A reading robot's face is a dark, flat window. It needs a raised piece that frames two big lit eyes and makes the face friendly. 30 a year.

Datum: the window's front face, on the head's middle line; positions are across and up.
- The window is 3 mm thick. It has 76.6 mm holes at (±81, 30), 8.6 mm holes at (±28, 38) and a microphone, 9.7 mm, at (0, 14).
- Two flat eye plates, 72 mm in diameter, sit 8 mm behind the face and are lit from behind.
- A light board lies 15 mm behind the face and is held at (±28, 38).
- Keep clear of a 43 mm camera barrel at (0, 108) and of the mouth lights, which lie below -34.
- Sound must reach the microphone.
- Children touch it: no sharp edges, no visible screws.

The eye plates and their light board hang on this piece, so it is more than trim. Printing it in PA12 powder joins the visible front with the tubes and bosses behind, and it can then be painted.

The front is two lobes of 50 mm radius under one brow, 6 mm thick, with its outer edge rounded to 5 mm. The brow stops at 85 mm, just under the camera. The front is hollowed to a 2.5 mm wall, and its flat rim is glued to the window.

Each eye is a tube, 76 mm outside, that passes the window's hole and carries the eye plate on its rear end. Inside it is a cone that widens toward the front, so the eye looks deep and can be seen from the side.

Two 8 mm bosses reach back 15 mm and take the light board's screws from behind, so none show. Two slots of 28 x 5 mm, above and below the microphone's centre, let sound in. Children's fingers touch their front edges, which the cut alone would leave square, with no radius at all, so they are rounded to 1 mm. The 2.5 mm wall and the 6 mm bar between the slots leave room for that: the bar keeps a flat of 4 mm.

The part in build123d (millimetres):

```python
"""Eye mask."""

import math
from functools import cache
from build123d import *

def pair(*places):
    """The places and their mirror images across x = 0."""
    return [(side * x, *rest) for side in (1, -1) for x, *rest in places]


PRINT_WALL = 2.5  # printed covers
PILOT = {2.2: 1.7, 2.9: 2.3, 3.5: 2.8}  # pilot holes for thread-forming screws
EYE_X, EYE_V, EYE_RIM_D, EYE_D, EYE_DEPTH = 81, 30, 79, 60, 8
MASK_LOBE_R, MASK_TOP, MASK_NOTCH, MASK_T = 50, 85, -5, 6
NOSE_SLOTS, NOSE_SLOT, NOSE_V = (-5.5, 5.5), (28, 5), 14
EYE_SCREWS = pair((28, 38))
EYE_BOARD_DEPTH = 15
UP = (Align.CENTER, Align.CENTER, Align.MIN)
CUT = Mode.SUBTRACT


def pins(places, d, z0, z1, mode=Mode.ADD, on=Plane.XY):
    """Round bosses or holes from z0 to z1, at places on a plane."""
    with Locations(*[on.location * Pos(x, y, min(z0, z1)) for x, y in places]):
        Cylinder(d / 2, abs(z1 - z0), align=UP, mode=mode)


def slab(outline, z0, z1, on=Plane.XY):
    """A tool body: the outline from z0 to z1 above a plane."""
    with BuildPart() as tool:
        extrude(on.offset(z0) * outline, z1 - z0, dir=on.z_dir)
    return tool.part


def grown(outline, by):
    with BuildSketch() as sketch:
        add(outline)
        if by:
            offset(amount=by)
    return sketch.sketch


def oblong(length, width, radius, at=(0, 0)):
    with BuildSketch() as sketch:
        with Locations(at):
            RectangleRounded(length, width, radius)
    return sketch.sketch


EYES = pair((EYE_X, EYE_V))
EYE_TUBE = EYE_RIM_D - 3


@cache
def mask_outline(inset=0):
    """Two round lobes under one brow, with a notch for the nose's bridge."""
    def bridge(v):
        rise = v - EYE_V
        radius = (EYE_X ** 2 + rise ** 2 - MASK_LOBE_R ** 2) / (2 * (abs(rise) - MASK_LOBE_R))
        centre = Vector(0, v - math.copysign(1, rise) * radius)
        touch = centre + (Vector(EYE_X, EYE_V) - centre).normalized() * abs(radius)
        return [(-touch.X, touch.Y), (0, v), (touch.X, touch.Y)]

    brow, notch = bridge(MASK_TOP), bridge(MASK_NOTCH)
    with BuildSketch() as outline:
        with BuildLine():
            ThreePointArc(*brow)
            ThreePointArc(*notch)
            for k, side in ((0, -1), (2, 1)):
                ThreePointArc(brow[k], (side * (EYE_X + MASK_LOBE_R), EYE_V), notch[k])
        make_face()
    return grown(outline.sketch, -inset)


with BuildPart() as mask:
    add(slab(mask_outline(), 0, MASK_T))
    fillet(mask.faces().sort_by(Axis.Z)[-1].edges(), MASK_T - 1)
    add(slab(mask_outline(5), 0, MASK_T - PRINT_WALL), mode=CUT)
    pins(EYES, EYE_TUBE, -EYE_DEPTH, 1)
    pins(EYES, EYE_RIM_D + 4, 0, MASK_T - 1)
    pins(EYE_SCREWS, 8, -EYE_BOARD_DEPTH, MASK_T - 1)
    pins(EYE_SCREWS, PILOT[2.9], -EYE_BOARD_DEPTH, 10 - EYE_BOARD_DEPTH, CUT)
    with Locations(*[(x, v, -EYE_DEPTH) for x, v in EYES]):
        Cone(EYE_D / 2, EYE_RIM_D / 2, EYE_DEPTH + MASK_T, align=UP, mode=CUT)
    fillet(mask.edges().filter_by(GeomType.CIRCLE).filter_by(lambda e: abs(e.radius - EYE_RIM_D / 2) < 0.01), 4)
    add([slab(oblong(*NOSE_SLOT, 2.4, (0, NOSE_V + v)), 0, MASK_T) for v in NOSE_SLOTS], mode=CUT)
    slot_edges = mask.edges().filter_by(lambda e: abs(e.center().X) < NOSE_SLOT[0] and abs(e.center().Y - NOSE_V) < 2 * NOSE_SLOT[1])
    fillet(slot_edges.group_by(Axis.Z)[-1], 1)  # fingers touch the slots' front edges

result = mask.part
```
